Needed: 1,800 a year of the piece that seals a nickel rod to the end of an alumina insulator, in a vacuum feedthrough.

- Datum: the piece's open rim, z = 0, facing the insulator.
- Insulator: 6.77 mm seat up to z = 2.3, then a 45° cone to a flat end at z = 2.6, with a 2.8 mm bore that vents to the vacuum. Braze gap 0.035 mm a side, plus 0.03 mm a side for coatings.
- Rod: 2.4 mm, on the axis, right through. It is brazed with filler laid on the outer end.
- Room: the rod must be bare from z = 7. Neighbours at 12.7 mm pitch may differ by 5 kV, so keep the outside under 8.5 mm.
- Loads: 40 N along the rod, either way; 100 N sideways from a hand on the outer end.
- Bakes at 450 °C, and must also stand -269 °C. Nickel grows about twice as much as alumina.

Two materials that grow differently meet here, so the piece must match one and give way to the other. Kovar follows the alumina, but in deep cold some melts turn partly to martensite, which swells and can crack the seal. Buy only from melts whose samples stay free of it after a soak at -269 °C. A thin inward eyelet, standing free of the skirt, follows the nickel.

It is drawn from 0.4 mm sheet. Turning would mean cutting a 1.3 mm groove beside a 0.4 mm eyelet wall. Drawing needs several steps with anneals, and the yearly number makes those tools worth considering. The process asks for one wall thickness and rounded bends, 0.6 mm at mid-wall.

The skirt is 7.7 mm outside and 6.9 mm inside. A 45° step rests on the insulator's cone and leads to a 6.7 mm crown. The eyelet's 2.5 mm hole leaves 0.05 mm a side round the rod, with a straight lap of 1.2 mm, three walls. It ends 0.7 mm above the ceramic, so the hollow vents. At 40 N the crown bends at about 140 MPa, and the side load adds about 23 MPa in its wall, well below yield.

The part in build123d (millimetres):

```python
"""Cap. The skirt's rim lies at z = 0."""

from build123d import *

CAP_L = 5.3
CAP_T = 0.4
CAP_BEND_R = 0.6  # in the middle of the wall
SKIRT_D = 7.7
SKIRT_L = 2.35
CROWN_D = 6.7
EYELET_L = 2
ROD_HOLE_D = 2.5
STEP_TOP = SKIRT_L + (SKIRT_D - CROWN_D) / 2

skirt, crown, eyelet = (SKIRT_D - CAP_T) / 2, (CROWN_D - CAP_T) / 2, (ROD_HOLE_D + CAP_T) / 2
top = CAP_L - CAP_T / 2
with BuildPart() as cap:
    with BuildSketch(Plane.XZ):
        with BuildLine():
            FilletPolyline((skirt, 0), (skirt, SKIRT_L), (crown, STEP_TOP), (crown, top), (eyelet, top),
                           (eyelet, CAP_L - EYELET_L), radius=CAP_BEND_R)
        trace(line_width=CAP_T)
    revolve(axis=Axis.Z)

result = cap.part
```
